- Free-running wheel for a jet-pushed pool robot with little thrust, so it must roll easily on vinyl liner.
- Turns on a fixed 4 mm stainless pin, 20 mm above the floor.
- The fork's cheeks are 15 mm apart at the pin; its crown is 42 mm above the floor.
- The fork steers about a vertical axis through the middle of the pin, and floor forces shouldn't turn it.
- Carries up to 38 N when the robot stands on the poolside full of water.
- Runs in chlorinated water with sand, without grease.
- 240,000 needed a year.

Without grease, on a steel pin and in water, acetal makes the wheel and its bearing in one moulding. The bore is 4.24 mm, which leaves room for a water film and fine grit. At 38 N over 13 mm of bore the pressure is only 38 / (4 × 13) = 0.7 N/mm².

The pin's height gives a diameter of 40 mm. The tread is 13 mm wide and crowned by 1 mm, so it touches near its middle, under the steering axis, where floor forces have hardly any lever. The hub stands 0.5 mm proud of the rim on each side, so only the small hub face can rub on the fork.

A solid wheel would sink and cool slowly in the mould. This one has a 2.8 mm web, a thin rim and six 1.8 mm ribs on each side. It is the same on both faces and parts at the crown's peak, so both halves draw straight.

The model, in CadQuery:

```python
"""Wheel."""

import cadquery as cq

DRAFT = 1
WHEEL_D, WHEEL_W, AXLE_D = 40, 13, 4


def make_wheel():
    """It turns about z, with the origin in its middle."""
    radius, half = WHEEL_D / 2, WHEEL_W / 2
    inside = [(radius - 1, half), (radius - 3.2, half), (radius - 3.5, 1.4), (4.9, 1.4), (4.7, half + 0.5), (AXLE_D / 2 + 0.45, half + 0.5), (AXLE_D / 2 + 0.12, half)]
    wheel = (
        cq.Workplane("XZ")
        .polyline(inside + [(r, -z) for r, z in reversed(inside)])
        .threePointArc((radius, 0), (radius - 1, half))
        .close()
        .revolve(360, (0, 0, 0), (0, 1, 0))
    )
    spokes = (
        cq.Workplane("XY")
        .polarArray(radius / 2 + 0.5, 30, 360, 6)
        .rect(radius - 6, 1.8)
        .extrude(half - 1, both=True, taper=DRAFT)
    )
    return wheel.union(spokes)


result = make_wheel()
```
